Between thigh and shin of an above-knee leg, this head turns 137° on a 12 mm axle in two bushes, 14 mm outside and 12 long, with 30.3 mm between thrust washers. From the axle (x ahead, z up) it carries a standard pyramid, 16 mm across the tip, 12 high, faces at 15°, on a 40 mm dome of 25 mm radius centred at x 7, z 17.5; two 10 x 10 mm bushes at x -17.6, z 3.7 take a damper's pin, with 3.3 kN, in a 21.2 mm fork. The shin bears 125 N m at either end: straight, its wall at x 25.5 meets a polyurethane pad of 23.6 x 18 x 5 mm at z 17; bent, two lands at x -11, z -25 to -33, y 15.5 to 21.5 each side stop the head, whose way passes cheeks reaching 27.6 mm from the axle; 200 a year, in sweat.

Pyramid, crank and stops point in different directions, so one investment casting replaces several joined pieces. Stainless steel 420 resists sweat and hardens, which the pyramid needs under its set screws. Dome, bores, pad pocket and the hub's end faces are machined; as cast, those faces would be too rough and too loosely sized for their 0.3 mm of play between the thrust washers.

Straight, the pad carries 125 / 0.017 = 7.4 kN. Its pocket is 23 mm wide, so the pad is 0.6 mm tight, and 3.8 mm deep, so 1.2 mm stands proud and the rest is shut in.

Bent, two ears 43 mm across reach over the cheeks and lie flat on the lands at 137°. Inside a 28 mm radius they are cut away, which clears the cheeks by 0.4 mm.

The hub is 30 mm wide and leaves 3 mm of steel round its bushes; the crank's boss is 20.5 mm wide for the fork. Pockets in both sides leave a 6 mm web and save mass.

CAD program (FreeCAD, mm):

```python
"""Knee head."""

import math
import FreeCAD as App
import Part
from FreeCAD import Vector

KNEE_X = -2
KNEE_FLEXION = 137
LEAD_IN = 0.4
DOME_R, DOME_D = 25, 40
PYRAMID, PYRAMID_H, PYRAMID_CORNERS, PYRAMID_SLOPE, PYRAMID_ROOT = 16, 12, 20, 15, 2  # the last is the radius at the foot of its faces
DOME_EDGE = math.sqrt(DOME_R**2 - (DOME_D / 2) ** 2)
PYRAMID_FOOT = math.sqrt(DOME_R**2 - (PYRAMID_CORNERS / 2) ** 2)
PYRAMID_TOP = PYRAMID_FOOT + PYRAMID_H
SET_SCREW_ANGLES = (0, 90, 180, 270)
STOP_X = 23.5
LAND_X = -13
STOP_PAD = (23, 18, 3)
STOP_THICK = 5
STOP_PROUD = 1.2
STOP_Z = 17
HEAD_W, HEAD_BODY_W, HUB_R, HEAD_BACK, HEAD_NOSE, HEAD_TOP, HEAD_CORNER = 30, 29, 10, 9.5, 4, 30, 2
HEAD_FRONT = STOP_X - KNEE_X - STOP_PROUD
HEAD_WALL, HEAD_WEB, HEAD_POCKET_FRONT = 3.5, 6, 16.5  # round and between its two side pockets
CRANK, CRANK_RISE, BOSS_R, BOSS_W, WEB_R = 18, 12, 9, 20.5, 2
CRANK_AT = Vector(-CRANK * math.cos(math.radians(CRANK_RISE)), 0, CRANK * math.sin(math.radians(CRANK_RISE)))
PYRAMID_AHEAD, DOME_RIM = 7, 2.5
EAR_W, EAR_FRONT, EAR_TOP, EAR_CLEAR, EAR_TIP = 43, -3, 32, 28, 0.8  # across both ears; they pass round the cheeks outside this radius, and end blunt
KNEE_BUSH = (12, 14, 12)
CRANK_BUSH = (8, 10, 10)

Y = Vector(0, 1, 0)
Z = Vector(0, 0, 1)


def way(angle):
    """A unit vector in the side view."""
    return Vector(math.cos(math.radians(angle)), 0, math.sin(math.radians(angle)))


def arc(a, b, c):
    return Part.Arc(a, b, c).toShape()


def plate(edges, width):
    """A side outline made solid, centred across the head."""
    face = Part.Face(Part.Wire(edges))
    face.translate(Vector(0, -width / 2, 0))
    return face.extrude(Vector(0, width, 0))


def round_corners(solid, radius, corners):
    """Rounds a plate's edges that cross the side view at these corners."""
    edges = [e for e in solid.Edges if any((e.CenterOfMass - c).Length < 0.01 for c in corners)]
    return solid.makeFillet(radius, edges)


def lead_in(d, mouth, out):
    """The cone that chamfers a hole's mouth; out points out of the hole."""
    return Part.makeCone(d / 2 - LEAD_IN, d / 2 + LEAD_IN, 2 * LEAD_IN, mouth - out * (2 * LEAD_IN), out)


def pyramid_flanks():
    """What is missing from the round stub: four faces that lean outward, each with a round root."""
    slope = math.radians(PYRAMID_SLOPE)
    deep = (PYRAMID_H + 0.2) * math.cos(slope) - (PYRAMID_CORNERS - PYRAMID) / 2 * math.sin(slope)  # its floor just grazes the dome
    flank = Part.makeBox(PYRAMID, 2 * PYRAMID, 2 * PYRAMID_H, Vector(0, -PYRAMID, -deep))
    flank = flank.makeFillet(PYRAMID_ROOT, [e for e in flank.Edges if e.BoundBox.YLength > 1])
    flank.Placement = App.Placement(Vector(PYRAMID / 2, 0, PYRAMID_TOP), App.Rotation(Y, PYRAMID_SLOPE))
    return [flank.rotated(Vector(0, 0, 0), Z, angle) for angle in SET_SCREW_ANGLES]


def dome_with_pyramid(base):
    rim = Vector(DOME_D / 2, 0, DOME_EDGE)
    foot = Vector(PYRAMID_CORNERS / 2, 0, PYRAMID_FOOT)
    middle = (rim + foot).normalize() * DOME_R
    below = Part.makePolygon([Vector(0, 0, base), Vector(DOME_D / 2, 0, base), rim])
    above = Part.makePolygon([
        foot,
        Vector(PYRAMID_CORNERS / 2, 0, PYRAMID_TOP - 0.5),
        Vector((PYRAMID_CORNERS - 1) / 2, 0, PYRAMID_TOP),
        Vector(0, 0, PYRAMID_TOP),
        Vector(0, 0, base),
    ])
    section = Part.Face(Part.Wire(below.Edges + [arc(rim, middle, foot)] + above.Edges))
    dome = section.revolve(Vector(0, 0, 0), Z, 360)
    for flank in pyramid_flanks():
        dome = dome.cut(flank)
    return dome.removeSplitter()


def head_plate(crank, width):
    """The knee head's side outline made solid, with or without its crank."""
    nose = Vector(HEAD_FRONT, 0, HEAD_NOSE)
    chin = way(math.degrees(math.atan2(nose.z, nose.x) - math.acos(HUB_R / nose.Length))) * HUB_R
    front = [chin, nose, Vector(HEAD_FRONT, 0, HEAD_TOP), Vector(-HEAD_BACK, 0, HEAD_TOP)]
    bottom = way(-90) * HUB_R
    if not crank:
        back = Vector(-HEAD_BACK, 0, math.sqrt(HUB_R**2 - HEAD_BACK**2))
        solid = plate(Part.makePolygon(front + [back]).Edges + [arc(back, bottom, chin)], width)
        return round_corners(solid, HEAD_NOSE, [nose])

    brow, web = CRANK_AT + way(112) * BOSS_R, way(-90 - CRANK_RISE)
    neck = Vector(-HEAD_BACK, 0, brow.z + (-HEAD_BACK - brow.x) * math.tan(math.radians(22)))
    along = (CRANK**2 + (HUB_R + WEB_R) ** 2 - (BOSS_R + WEB_R) ** 2) / (2 * CRANK)
    hollow = way(180 - CRANK_RISE) * along + web * math.sqrt((HUB_R + WEB_R) ** 2 - along**2)
    boss_end = CRANK_AT + (hollow - CRANK_AT) * (BOSS_R / (BOSS_R + WEB_R))
    hub_start = hollow * (HUB_R / (HUB_R + WEB_R))
    edges = Part.makePolygon(front + [neck, brow]).Edges + [
        arc(brow, CRANK_AT + way(180 - CRANK_RISE) * BOSS_R, boss_end),
        arc(boss_end, hollow - web * WEB_R, hub_start),
        arc(hub_start, bottom, chin),
    ]
    solid = round_corners(plate(edges, width), HEAD_NOSE, [nose])
    return round_corners(solid, 5, [neck])


def head_pocket():
    """The pocket that lightens each side of the head, centred across it."""
    r = HUB_R + 0.5
    back, top = HEAD_WALL - HEAD_BACK, HEAD_TOP - HEAD_WALL
    start = Vector(math.sqrt(r**2 - HEAD_NOSE**2), 0, HEAD_NOSE)
    end = Vector(back, 0, math.sqrt(r**2 - back**2))
    corners = [start, Vector(HEAD_POCKET_FRONT, 0, HEAD_NOSE), Vector(HEAD_POCKET_FRONT, 0, top), Vector(back, 0, top), end]
    pocket = plate(Part.makePolygon(corners).Edges + [arc(end, way(90) * r, start)], HEAD_W)
    pocket = round_corners(pocket, HEAD_CORNER, corners)
    return pocket.makeFillet(HEAD_CORNER / 2, [e for e in pocket.Edges if e.BoundBox.YLength < 0.1])


def ears():
    """The ears: their face lies on the cheeks' lands at full flexion."""
    behind, normal = KNEE_X - LAND_X, way(180 - KNEE_FLEXION)
    along = way(270 - KNEE_FLEXION)
    tip = normal * behind + along * ((EAR_TOP - normal.z * (behind + EAR_TIP)) / along.z)
    root = normal * behind + along * math.sqrt(EAR_CLEAR**2 - behind**2)
    low = Vector(EAR_FRONT, 0, math.sqrt(EAR_CLEAR**2 - EAR_FRONT**2))
    high = Vector(EAR_FRONT, 0, EAR_TOP)
    middle = (root + low).normalize() * EAR_CLEAR
    edges = Part.makePolygon([low, high, tip + normal * EAR_TIP, tip, root]).Edges + [arc(root, middle, low)]
    return round_corners(plate(edges, EAR_W), HEAD_CORNER / 2, [low, high])


DOME_BASE = DOME_EDGE - DOME_RIM
HEAD_DOME = Vector(PYRAMID_AHEAD, 0, HEAD_TOP - DOME_BASE)
HEAD_BORES = [(KNEE_BUSH[1], Vector(0, 0, 0), HEAD_W / 2), (CRANK_BUSH[1], CRANK_AT, BOSS_W / 2)]


def head_body(hub_w):
    """Body, crank, ears and pyramid in one piece, before it is bored."""
    head = head_plate(False, HEAD_BODY_W).fuse(head_plate(True, BOSS_W)).removeSplitter()
    block = Part.makeBox(3 * HEAD_FRONT, HEAD_BODY_W, HUB_R + HEAD_TOP + 2, Vector(-2 * HEAD_FRONT, -HEAD_BODY_W / 2, -HUB_R - 1))
    block = block.makeFillet(HEAD_CORNER, [e for e in block.Edges if e.BoundBox.ZLength > 1])
    head = head.common(block).removeSplitter()
    pocket = head_pocket()
    for side in (1, -1):
        head = head.cut(pocket.translated(Vector(0, side * (HEAD_WEB + HEAD_W) / 2, 0)))
    head = head.fuse(Part.makeCylinder(HUB_R, hub_w, Vector(0, -hub_w / 2, 0), Y)).removeSplitter()
    head = head.fuse(ears()).removeSplitter()
    return head.fuse(dome_with_pyramid(DOME_BASE).translated(HEAD_DOME)).removeSplitter()


head = head_body(HEAD_W)
for d, at, half in HEAD_BORES:
    head = head.cut(Part.makeCylinder(d / 2, 2 * half, at - Y * half, Y))
    for out in (Y, Y * -1):
        head = head.cut(lead_in(d, at + out * half, out))

stop_w, stop_h, stop_r = STOP_PAD
seat = Part.makeBox(STOP_THICK, stop_w, stop_h, Vector(HEAD_FRONT + STOP_PROUD - STOP_THICK, -stop_w / 2, STOP_Z - stop_h / 2))
seat = seat.makeFillet(stop_r, [e for e in seat.Edges if e.BoundBox.XLength > 1])
head = head.cut(seat).removeSplitter()
seat_mouth = [
    e for e in head.Edges
    if e.BoundBox.XLength < 0.01
    and abs(e.CenterOfMass.x - HEAD_FRONT) < 0.01
    and abs(e.CenterOfMass.y) < stop_w / 2 + 0.01
    and abs(e.CenterOfMass.z - STOP_Z) < stop_h / 2 + 0.01
]
head = head.makeChamfer(LEAD_IN, seat_mouth)

result = head
Part.show(result)
```
